A lifting fork for luggage boxes has two tines of stainless square tube, 25 mm outside and 19 mm inside, with 1 mm inner corner radii. The rear 145 mm of each tube lies in a clamping block. Two M6 screws cross the tube vertically there, 30 and 123 mm from its rear end, and pull it against the block. The thin tube walls would cave in under them, so the root needs a filling.

A sensor lead, 3 mm thick, must still run forward through the tube. Each tine carries 180 N, centred 300 mm ahead of the block. It's used indoors. Every fork takes two fillings, 1,000 a year.

The filling has to carry the screws' clamping force from wall to wall and leave a way for the lead. A bar milled from 6061 flat, 18.6 mm square, slides into the 19 mm tube with 0.2 mm a side for adhesive. Its long edges are chamfered 1.5 mm to clear the tube's inner radii.

Two 6.6 mm holes match the M6 screws. The groove for the lead, 4 x 4 mm, runs the whole length in a face at right angles to the holes, so no screw can touch the lead. It also lies at mid-height there, where it costs almost no bending stiffness.

At 230 mm the core reaches 85 mm beyond the block. The tine bends most at the block's front edge, and there the core adds about 17 % to the tube's stiffness. It stays bare, since it is closed in.

The model, in build123d:

```python
"""Tine core, drawn lying on its side: x runs forward from the tube's rear end, y is vertical in the fork, and the groove's face looks sideways along z."""

from math import acos, atan2, cos, degrees, hypot, pi, radians, sin, tan
from typing import NamedTuple
from build123d import *

R_1_8, R_1_4, R_3_8 = 9.728, 13.157, 16.662  # ISO 7 taper pipe threads; ISO 228 has the same sizes
PITCH = {3: 0.5, 4: 0.7, 5: 0.8, 6: 1, 8: 1.25, 10: 1.5, 12: 1.75, 20: 2.5, R_1_8: 0.907, R_1_4: 1.337, R_3_8: 1.337}
TAP_DRILL = {3: 2.5, 4: 3.3, 5: 4.2, 6: 5, 8: 6.8, 10: 8.5, 12: 10.2, 20: 17.5, R_1_8: 8.8, R_1_4: 11.8, R_3_8: 15.25}
CLEARANCE = {3: 3.4, 4: 4.5, 5: 5.5, 6: 6.6, 8: 9, 10: 11, 12: 13.5, 20: 22}
COUNTERBORE = {4: 8, 5: 10, 6: 11, 8: 14.5, 10: 17.5, 12: 20, 20: 40}
CUT = Mode.SUBTRACT


def point(side, level, at=(0, 0)):
    a, b = at
    return Vector(*{"X": (level, a, b), "Y": (a, level, b), "Z": (a, b, level)}[side[-1]])


def sense(side):
    return -1 if side[0] == "-" else 1


def on(side, level=0, at=(0, 0), turn=0):
    """A place on that side, with its z pointing out."""
    return Plane(point(side, level, at), point(side, 0, (1, 0)), point(side, sense(side))).location * Rot(0, 0, turn)


def polar(radius, angle, at=(0, 0)):
    return at[0] + radius * cos(radians(angle)), at[1] + radius * sin(radians(angle))


def rect(a0, a1, b0, b1, r=0):
    return [(a0 + r, b0 + r, r), (a1 - r, b0 + r, r), (a1 - r, b1 - r, r), (a0 + r, b1 - r, r)]


def rounded(corners):
    """The outline through corners (a, b, radius of the rounding)."""
    arcs = []
    for before, (a, b, r), after in zip(corners[-1:] + corners, corners, corners[1:] + corners[:1]):
        into, out = atan2(b - before[1], a - before[0]), atan2(after[1] - b, after[0] - a)
        bend = (out - into + pi) % (2 * pi) - pi
        r = r if bend > 0 else -r
        arcs.append((*polar(r / cos(bend / 2), degrees(into + bend / 2) + 90, (a, b)), r))
    return arcs


def corners_of(outline, inset=0):
    """For each arc: start, middle, end, centre and radius."""
    arcs = [(a, b, r - inset) for a, b, r in outline]
    normals = [degrees(atan2(q[1] - p[1], q[0] - p[0]) - acos((p[2] - q[2]) / hypot(q[0] - p[0], q[1] - p[1]))) for p, q in zip(arcs, arcs[1:] + arcs[:1])]
    out = []
    for (a, b, r), into, away in zip(arcs, normals[-1:] + normals, normals):
        sweep = (away - into) % 360 if r > 0 else -((into - away) % 360)
        out.append((*(polar(r, into + sweep * f, (a, b)) for f in (0, 0.5, 1)), (a, b), r))
    return out


def wire(side, level, outline, inset=0):
    if len(outline) == 1:
        return Wire.make_circle(outline[0][2] - inset, Plane(on(side, level, outline[0][:2])))
    arcs, edges = corners_of(outline, inset), []
    for (start, middle, end, _, r), following in zip(arcs, arcs[1:] + arcs[:1]):
        if r:
            edges.append(Edge.make_three_point_arc(*(point(side, level, p) for p in (start, middle, end))))
        edges.append(Edge.make_line(point(side, level, end), point(side, level, following[0])))
    return Wire(edges)


def prism(side, outline, start, end):
    return Solid.extrude(Face(wire(side, start, outline)), point(side, end - start))


def revolved(side, profile, at=(0, 0)):
    """profile: corners (radius, level) or (radius, level, rounding) about the axis through at."""
    corners = [(*p, 0)[:3] for p in profile]
    area = sum(p[0] * q[1] - q[0] * p[1] for p, q in zip(corners, corners[1:] + corners[:1]))
    section = Face(wire("Y", 0, rounded(corners if area > 0 else corners[::-1])))
    return Solid.revolve(section, 360, Axis.Z).moved(on(side[-1], 0, at))


def pad(side, outline, start, end, edge=0, mode=Mode.ADD):
    """Extrudes an outline from start to end; edge rounds the rim at the end."""
    block = prism(side, outline, start, end)
    if edge:
        block = block.fillet(edge, [e for e in block.edges() if all(abs(p.dot(point(side, 1)) - end) < 1e-4 for p in (e @ 0, e @ 1))])
    add(block, mode=mode)


class Holes(NamedTuple):
    """Drilled holes from the face at level. kind: through, blind, reamed, tapped (blind) or threaded (through)."""
    side: str
    level: float
    points: list
    d: float
    depth: float
    kind: str = "through"
    head: tuple = ()  # counterbore: diameter, depth
    above: float = 0  # metal that stands above the face
    sink: float = 0  # diameter of a 90 degree countersink
    tip: float = 140  # angle of the drill's point
    beyond: float = 1  # how much deeper than the reamer the drill goes

    @property
    def drill(self):
        return TAP_DRILL[self.d] if self.kind in ("tapped", "threaded") else self.d - 0.2 if self.kind == "reamed" else self.d

    @property
    def drilled(self):
        return self.depth + (3 * PITCH[self.d] if self.kind == "tapped" else self.beyond if self.kind == "reamed" else 0)

    def solids(self):
        r, top = self.d / 2, self.above + 0.5
        mouth = [(r, top)]
        if self.head:
            mouth = [(self.head[0] / 2, top), (self.head[0] / 2, -self.head[1]), (r, -self.head[1])]
        elif self.sink:
            mouth = [(self.sink / 2 + top, top), (r, r - self.sink / 2)]
        floor = [(r, -self.depth), (0, -self.depth)]
        if self.kind in ("blind", "tapped", "reamed"):
            step = [(self.drill / 2, -self.depth), (self.drill / 2, -self.drilled)] if self.drilled > self.depth else []
            floor = [(r, -self.depth), *step, (0, -self.drilled - self.drill / 2 / tan(radians(self.tip / 2)))]
        hole = revolved("Z", [(0, top), *mouth, *floor])
        return [hole.moved(on(self.side, self.level, p)) for p in self.points]

    def seats(self, lift=0):
        """Where the heads of the screws bear."""
        return [on(self.side, self.level, p) * Pos(0, 0, lift - (self.head[1] if self.head else 0)) for p in self.points]

    def threads(self):
        ends = (self.level, self.level - sense(self.side) * self.depth)
        return [{"male": False, "d": self.d, "pitch": PITCH[self.d], "from": tuple(point(self.side, ends[0], p)), "to": tuple(point(self.side, ends[1], p))} for p in self.points]


def clearance(side, level, points, screw, depth, sunk=0, above=0):
    return Holes(side, level, points, CLEARANCE[screw], depth, "through", (COUNTERBORE[screw], sunk) if sunk else (), above)


class Slot(NamedTuple):
    """A straight cut with round ends, from top down to floor."""
    side: str
    floor: float
    top: float
    start: tuple
    end: tuple
    width: float
    closed_fit: bool = False  # it is finished all round

    def solids(self):
        return [prism(self.side, [(*self.start, self.width / 2), (*self.end, self.width / 2)], self.floor, self.top)]


def machine(*cuts):
    """Takes the cuts off the piece that is being built."""
    for cut in cuts:
        add(cut.solids(), mode=CUT)


TINE = 25
TINE_WALL = 3
TINE_START, TINE_SCREWS = 22, (52, 145)  # from the fork's rear
TINE_HOLES = clearance("-Z", -TINE / 2, [(x - TINE_START, 0) for x in TINE_SCREWS], 6, TINE + 1)
CORE, CORE_L, CORE_EDGE, CORE_GROOVE = TINE - 2 * TINE_WALL - 0.4, 230, 1.5, 4
CORE_OUTLINE = rect(0, CORE_L, -CORE / 2, CORE / 2, 3)
CORE_SLOT = Slot("+Z", CORE / 2 - CORE_GROOVE, CORE / 2, (-5, 0), (CORE_L + 5, 0), CORE_GROOVE)
CORE_HOLES = clearance("+Y", CORE / 2, TINE_HOLES.points, 6, CORE + 1)

with BuildPart() as core:
    pad("Z", CORE_OUTLINE, -CORE / 2, CORE / 2)
    chamfer(core.edges().group_by(Axis.Z)[0] + core.edges().group_by(Axis.Z)[-1], CORE_EDGE)
    machine(CORE_SLOT, CORE_HOLES)

result = core.part
```
